- Design the roof of a ventilated transformer case that may stand outdoors. Warm air leaves through slots in the front and rear covers, just beneath it.
- Datum: on the ground under the case's centre; x right, y rearward, z up, in mm.
- Side walls: outer faces at x = ±341.2. Their tops are level at z = 810 out to y = ±264, then fall at 52° to y = ±294. They take M6 screws at y = ±153, z = 800.5.
- Covers: upright at y = ±266.5 up to z = 703, then leaning in 35° to z = 803. The leaning parts hold the slots.
- Spray at up to 60° from vertical must not land on the leaning parts.
- Each side needs at least 250 cm² for the air.
- The covers come off outward and down while the roof stays on.
- The whole product must fit in 800 wide, 750 deep and 900 high.
- Yearly need is 2,000, and large dies are ruled out.

Spray sets the eaves. Each is 104 mm long and falls at 52°, like the tops of the side walls, so its tip stands at y = 330, z = 731. That is 63.5 mm out from the cover. Spray past the tip drops 63.5 / tan 60° = 37 mm and lands at 694, below the covers' knee at 703. A 90 mm eave would let it land at about 710, on the leaning part.

Between eave and knee the air has 66 x 680 mm, or 449 cm², on each side.

Roof and eaves are one sheet of 1.52 mm DC01, punched, bent and powder coated, so no seam lies on top. Flanges 23.5 mm deep turn down at both ends, over the side walls with 0.25 mm of play before the powder, and carry the screw holes. Where roof and eave meet, the flanges are mitred at 26° each and close to a 0.4 mm gap when the eaves are bent.

The model, in CadQuery:

```python
"""Hood. Origin: the middle of its top face."""

from math import cos, radians, sin, sqrt, tan
import cadquery as cq

WIDTH = 686
OVER_EAVES = 660
SHEET = 1.52  # 16 gauge
SHEET_R = SHEET  # inside the bends
BEND = SHEET + SHEET_R
SCREW_HOLE = 8
EAVE, EAVE_ANGLE = 104, 52
HOOD_FLANGE, HOOD_MITRE_GAP = 23.5, 0.4
HOOD_TOP_Y = OVER_EAVES / 2 - EAVE * cos(radians(EAVE_ANGLE))
HOOD_SCREW_Y, HOOD_SCREW_DROP = 153, 12.5


def edge_flange(length, height, mitres=(0, 0)):
    """A flange of the case with its bend. The root lies along x, on sheet from z = 0 up; it runs out to +y and turns up.
    mitres: the angles at which its -x and +x ends are cut back."""
    c = sqrt(0.5)
    bend = (
        cq.Workplane("YZ")
        .moveTo(0, 0)
        .threePointArc((BEND * c, BEND - BEND * c), (BEND, BEND))
        .lineTo(SHEET_R, BEND)
        .threePointArc((SHEET_R * c, BEND - SHEET_R * c), (0, SHEET))
        .close()
        .extrude(length / 2, both=True)
    )
    left, right = ((height - BEND) * tan(radians(m)) for m in mitres)
    flat = (
        cq.Workplane("XZ", origin=(0, BEND, 0))
        .polyline([(-length / 2, BEND), (length / 2, BEND), (length / 2 - right, height), (left - length / 2, height)])
        .close()
        .extrude(SHEET)
    )
    return bend.union(flat)


angle, half = radians(EAVE_ANGLE), WIDTH / 2 - BEND
drop = EAVE * sin(angle)
setback = BEND * tan(angle / 2) + HOOD_MITRE_GAP / 2
eave_flat = EAVE - setback
top_flange = edge_flange(2 * (HOOD_TOP_Y - setback), HOOD_FLANGE, (EAVE_ANGLE / 2, EAVE_ANGLE / 2))
eave_flange = edge_flange(eave_flat, HOOD_FLANGE, (EAVE_ANGLE / 2, 0))
slope = cq.Vector(0, cos(angle), -sin(angle))

eave_plane = cq.Plane(
    origin=cq.Vector(half, HOOD_TOP_Y, 0) + slope * (EAVE - eave_flat / 2),
    xDir=slope,
    normal=(0, -sin(angle), -cos(angle)),
)
top_plane = cq.Plane(origin=(half, 0, 0), xDir=(0, 1, 0), normal=(0, 0, -1))
eave_end = cq.Workplane(obj=eave_flange.val().moved(cq.Location(eave_plane)))
top_end = cq.Workplane(obj=top_flange.val().moved(cq.Location(top_plane)))
ends = eave_end.union(eave_end.mirror("XZ")).union(top_end)
ends = ends.union(ends.mirror("YZ"))

inner_y = HOOD_TOP_Y - SHEET * tan(angle / 2)
lip_y, lip_z = OVER_EAVES / 2 - SHEET * sin(angle), -drop - SHEET * cos(angle)
hood = (
    cq.Workplane("YZ")
    .polyline([
        (OVER_EAVES / 2, -drop), (HOOD_TOP_Y, 0), (-HOOD_TOP_Y, 0), (-OVER_EAVES / 2, -drop),
        (-lip_y, lip_z), (-inner_y, -SHEET), (inner_y, -SHEET), (lip_y, lip_z),
    ])
    .close()
    .extrude(half, both=True)
)
hood = hood.edges("|X").edges(">>Z[-2]").fillet(SHEET_R)  # inside of the bends
hood = hood.edges("|X").edges(">Z").fillet(BEND)  # outside of the bends

screw_holes = (
    cq.Workplane("YZ")
    .pushPoints([(s * HOOD_SCREW_Y, -HOOD_SCREW_DROP) for s in (-1, 1)])
    .circle(SCREW_HOLE / 2)
    .extrude(WIDTH, both=True)
)
result = hood.union(ends).cut(screw_holes)
```
